Three concealed hinges carry the steel door of a wall cabinet. Design the half that is welded to the door. The datum is the upright pin axis.

- The 5 mm pin is driven down from above through this part and pressed into the fixed half. It then stands 11 mm above a brass washer of 8 mm diameter, on which this part turns.
- The door's flat inner face lies 10.8 mm in front of the axis. It ends 2.5 mm to the free-edge side of the axis, where the sheet turns back at 45° towards the hinge edge.
- The door's side flange is 6.8 mm from the axis. On the other side a fixed strip stands 11 mm away.
- Swing: 108°, a few times a year for 20 years.
- Load: up to 240 N across the pin when the open door is pushed against its stop.
- 1,500 pieces a year, for use indoors.

This leaf has to reach from the pin to the corner of a folded door and be welded there. I mill it from bright mild steel bar: S235 welds well, and a solid piece gives a true bore close to the sheet.

Its front follows the door. A flat foot lies on the inner face and a 45° flank on the slanted sheet, so the leaf seats itself in the corner before welding. The foot's edge between them is rounded to 2 mm.

The knuckle is 9 mm across, which leaves 2.3 mm to the side flange and covers the 8 mm washer. The bore is reamed to 5.2 mm right through. The pin passes it freely from above and grips only in the fixed half. With 11 mm of pin engaged, 240 N gives 240 / (5 × 11) = 4.4 MPa, low for a hinge that moves so seldom. The leaf is 20 mm high. It is coated with the door, with its bore kept bare.

The model, in OpenSCAD:

```openscad
// Door leaf.

$fn = 96;

PLAY = 0.2;
WIDTH = 800;
DEPTH = 300;
DOOR_T = 1.2;
DOOR_CHAMFER = 10;
HINGE_X = 392;
HINGE_DEPTH = 288;
LEAF_H = 20;
HINGE_PIN = 5;
DOOR_KNUCKLE = 9;
DOOR_LEAF_HEEL = 7;
CORNER_R = 2;

module door_leaf() {
    face = HINGE_DEPTH - DEPTH + DOOR_T;
    corner = WIDTH / 2 - DOOR_CHAMFER - HINGE_X - DOOR_T * tan(22.5);
    r = DOOR_KNUCKLE / 2;

    // Centre of the rounding between the face and the 45 degree flank
    arc_x = corner - CORNER_R * tan(22.5);
    arc_y = face + CORNER_R;

    linear_extrude(LEAF_H)
        difference() {
            union() {
                polygon(concat(
                    [[-r, 0], [-DOOR_LEAF_HEEL, face]],
                    [for (i = [0:12])
                        let (a = -90 + 45 * i / 12)
                        [arc_x + CORNER_R * cos(a), arc_y + CORNER_R * sin(a)]],
                    [[r, face + r - corner], [r, 0]]
                ));
                circle(d = DOOR_KNUCKLE);
            }
            circle(d = HINGE_PIN + PLAY);
        }
}

door_leaf();
```
